On top of a vehicle's mast sits a laser scanner. The steelwork under it is dressed by two like shells, one from the front and one from the rear; this is that shell.

Heights from the floor, widths from the mast's middle:
- A beam 40 deep and 20 high, centred at 2,252, joins two posts 40 square that lean inward by 20° and pass 489.5 out at height 2,070.
- M4 threads in both faces: at 250 out in the beam, and in the posts at 2,070.
- The scanner, 130 across, stands on a plate 134 across from 2,280 to 2,292. Its turning head starts at 2,345 and must see all round.
- Lamps on the posts end at 2,048.
- A 6 mm cable comes out of the top, 140 to one side.
- Under the beam lies a round table, 160 across, from 2,236 to 2,242. Three M8 nuts on it, up to 2,249, level the scanner's plate, and three under it lock them. All stay in reach.
- Indoors; 80 a year.

At 80 a year, and about a metre wide, this is a part for vacuum forming: one cheap tool, ABS sheet, a wall of 3, then trimming on the router and paint. I keep the shell symmetrical, so the same tool serves front and rear.

It is a bow from 2,051 to 2,309, open below for the lower nuts and below the scanner's head. All straight sides draft by 3° to leave the tool; the half-round hub has ample draft in front and none just at the seam, so behind the seam the tool leaves the round and widens by 3° there too. In the middle a round hub of 88 radius goes over the scanner's plate, and its shoulder closes in to about 3 mm from the scanner. Between the posts the shell is trimmed at 2,245, which at the hub would leave only 3 above the table, too little for a spanner on the upper nuts. For 75 to each side of the middle the edge therefore rises to 2,255, and the gap is 13.

The shell is 42.5 deep at the beam and 27.5 at the posts, so spacers of 20 and 5 carry its four M4 screws. The two at the posts lie 979 apart. Over 10 °C ABS grows 0.8 more than steel on that length, and a welded mast can be out by more, but plain 4.5 holes would allow only 0.5 between them. These two are therefore slots of 4.5 x 8 across the mast, which allow 4, and washers 12 across under the heads cover them. The halves meet with a seam of 1 mm. Each has a 12 mm hole in its top: in one half it takes the cable's grommet, in the other a plug.

The model, in CadQuery:

```python
"""Bow cover. x is taken from the mast's middle, y up from 2,245 above the floor, and z out from the seam."""

import math
import cadquery as cq

HALF = 575
DRAFT = 3
POST_X = 555
POST_KNEE = 1890
POST_LEAN = 20
TOP_BEAM_Z = 2252
BOW_FOOT, BOW_LOW, BOW_TOP, BOW_OUT, BOW_IN, BOW_CORNER, BOW_NOOK, BOW_EDGE, BOW_WALL = 2051, 2245, 2297, 30, 24, 62, 45, 14, 3
BOW_THIN = 27.5
BOW_DEEP = 42.5
HUB_R = 88
HUB_NECK = 62
HUB_TOP = 2309
SPANNER_GAP = (75, 2255, 5)  # half the width, top and corner radius of the notch through which a spanner reaches the upper nuts
BOW_SCREW_X, BOW_SCREW_Z, BOW_CABLE = 250, 2070, (-140, 14)
BOW_SLOT = 8  # length of the slots at the posts
CLEAR = {3: 3.4, 4: 4.5, 5: 5.5, 6: 6.6, 8: 9, 10: 11, 12: 13.5}
LEAN = math.tan(math.radians(DRAFT))


def rounded(corners):
    """A sketch through corners (x, y) or (x, y, radius)."""
    shape = cq.Sketch().polygon([corner[:2] for corner in corners + corners[:1]])
    for x, y, *radius in corners:
        if radius:
            shape = shape.reset().vertices(cq.selectors.NearestToPointSelector((x, y, 0))).fillet(radius[0])
    return shape.reset()


def leg_x(z, out=0):
    """Where the leaning part of the right post passes the height z, out from its middle."""
    return POST_X - (z - POST_KNEE) * math.tan(math.radians(POST_LEAN)) + out / math.cos(math.radians(POST_LEAN))


def bow_body(inset=0, back=0):
    """Half of the bow as a solid: y is up from BOW_LOW, the lower edge between the posts, z out from the seam. back: how far it runs on behind the seam."""
    grow, low, hub = back * LEAN - inset, BOW_FOOT - 40, HUB_TOP - BOW_LOW
    side = [(leg_x(low, BOW_OUT + grow), low - BOW_LOW), (leg_x(BOW_TOP + grow, BOW_OUT + grow), BOW_TOP + grow - BOW_LOW, BOW_CORNER + grow)]
    outline = rounded(side + [(-x, *rest) for x, *rest in side[::-1]])
    crown = [(-300, BOW_THIN - inset), (BOW_SCREW_Z + 25 - BOW_LOW, BOW_THIN - inset, 150), (-20, BOW_DEEP - inset, 150), (100, BOW_DEEP - inset), (100, 100), (-300, 100)]
    shoulder = [(HUB_R - inset, -40), (HUB_R - inset, hub - 16 - 0.4 * inset, 22 - inset), (HUB_NECK - inset, hub + 10 - 0.4 * inset)]

    def on_rim(edge):
        middle = edge.Center()
        return (
            min(v.Z for v in edge.Vertices()) > BOW_THIN - inset - 0.1
            and middle.y > low - BOW_LOW + 5
            and (abs(middle.x) > 1 or middle.y > 20)
        )

    return (
        cq.Workplane("XY", origin=(0, 0, -back))
        .placeSketch(outline)
        .extrude(BOW_DEEP + back + 5, taper=DRAFT)
        .cut(cq.Workplane("YZ").placeSketch(rounded(crown)).extrude(HALF + 50, both=True))
        .edges()
        .filter(on_rim)
        .fillet(BOW_EDGE - inset)
        .union(
            cq.Workplane("XY")
            .placeSketch(rounded([(0, -50), *shoulder, (0, hub + 20)]))
            .revolve(360, (0, 0, 0), (0, 1, 0))
        )
        .cut(
            cq.Workplane("XY", origin=(0, 0, -back - 100))
            .box(2 * HALF + 100, 2 * HALF, 100, centered=(True, True, False))
        )
    )


def bow_trim():
    half, top, corner = SPANNER_GAP
    side = [(leg_x(BOW_FOOT - 60, -BOW_IN), BOW_FOOT - 60 - BOW_LOW), (leg_x(BOW_LOW, -BOW_IN), 0, BOW_NOOK), (half, 0), (half, top - BOW_LOW, corner)]
    return rounded(side + [(-x, *rest) for x, *rest in side[::-1]])


cover = (
    bow_body()
    .cut(bow_body(BOW_WALL, 5))
    .intersect(
        cq.Workplane("XY", origin=(0, BOW_FOOT - BOW_LOW, 0))
        .box(2 * HALF, HUB_TOP - BOW_FOOT, HUB_R + 1, centered=(True, False, False))
    )
    .cut(cq.Workplane("XY").placeSketch(bow_trim()).extrude(HUB_R + 1))
)

beam_screws = (
    cq.Workplane("XY", origin=(0, 0, BOW_DEEP))
    .pushPoints([(side * BOW_SCREW_X, TOP_BEAM_Z - BOW_LOW) for side in (-1, 1)])
    .circle(CLEAR[4] / 2)
    .extrude(-(BOW_WALL + 1))
)

# slots at the posts, for ABS grows more than the steel when warm, and the mast is welded
post_slots = (
    cq.Workplane("XY")
    .pushPoints([(side * leg_x(BOW_SCREW_Z), BOW_SCREW_Z - BOW_LOW) for side in (-1, 1)])
    .slot2D(BOW_SLOT, CLEAR[4])
    .extrude(BOW_THIN + 1)
)

cable_hole = (
    cq.Workplane("XZ", origin=(BOW_CABLE[0], BOW_TOP - BOW_LOW + 1, BOW_CABLE[1]))
    .circle(12 / 2)
    .extrude(8)
)

result = cover.cut(beam_screws).cut(post_slots).cut(cable_hole)
```
